In a robot vacuum's dust tray a felt filter disc, 63.8 mm across and 1.5 thick, lies on top of an upright round ABS collar, and this part must hold it there and stop dust from creeping round its edge. The collar is 64 mm across and stands 5.1 mm above the tray's floor, three ribs, 1.4 mm wide at the top, cross it under the felt, and the tray's rear wall is 34.7 mm from the collar's axis. Owners take the filter out by hand to clean it, at least 2,500 mm² of felt must stay open, and 200,000 are made a year.

Holding and sealing can be one job if the part is elastic, so I make it a soft TPE ring with no clips.

Its bore is 63.2 mm, so it stretches by 0.8, or 1.3%, over the collar and grips by itself. At the foot the bore opens to 64.6, so it starts easily.

An inward rim, 2 mm wide and 1.5 thick, covers the felt's edge. Its underside sits 0.3 lower than the felt's free top, and that squeeze closes the path round the edge. As moulded, the opening is 59.0 mm at the felt and would leave 2,734 mm² before the support ribs under it. They cover about 240 of that, so about 2,494 would stay open, just short. But the stretch over the collar widens the opening too: at 59.2 mm, with only a quarter of the bore's 0.8, it leaves about 2,750, and about 2,510 stay open, which is only just enough.

The wall is about 2 mm thick, stiff enough to pull on. Once stretched, the outside reaches a radius of about 34.2 and still clears the tray's rear wall. The rim lies at the top end and the bore widens below it, so the mould's two halves part at the rim's lower inner edge and no slide is needed.

The model, in FreeCAD:

```python
"""Filter ring, placed as in the robot: z is the height above the ground, and the tray's floor lies at 33.9."""

import FreeCAD as App
import Part
from FreeCAD import Vector

WALL = 2
THIN = 1.5
Z_SHELF = 32.4
FILTER_D = 64
FILTER_T = 1.5
Z_FILTER = 39
RING_STRETCH = 0.8


def turned(section):
    """A half section (r, z) revolved about an upright axis."""
    points = [Vector(r, 0, z) for r, z in section]
    face = Part.Face(Part.makePolygon(points + points[:1]))
    return face.revolve(Vector(0, 0, 0), Vector(0, 0, 1), 360)


def make_filter_ring():
    """A soft ring, stretched over the tray's collar; its rim squeezes the felt's edge."""
    r, low, seat = (FILTER_D - RING_STRETCH) / 2, Z_SHELF + THIN, Z_FILTER + FILTER_T - 0.3
    return turned([(r + 0.7, low), (r + WALL + 0.2, low), (r + WALL, seat + THIN), (r - 2, seat + THIN), (r - 2.1, seat), (r, seat), (r + 0.1, low + 1)])


result = make_filter_ring()
Part.show(result)
```
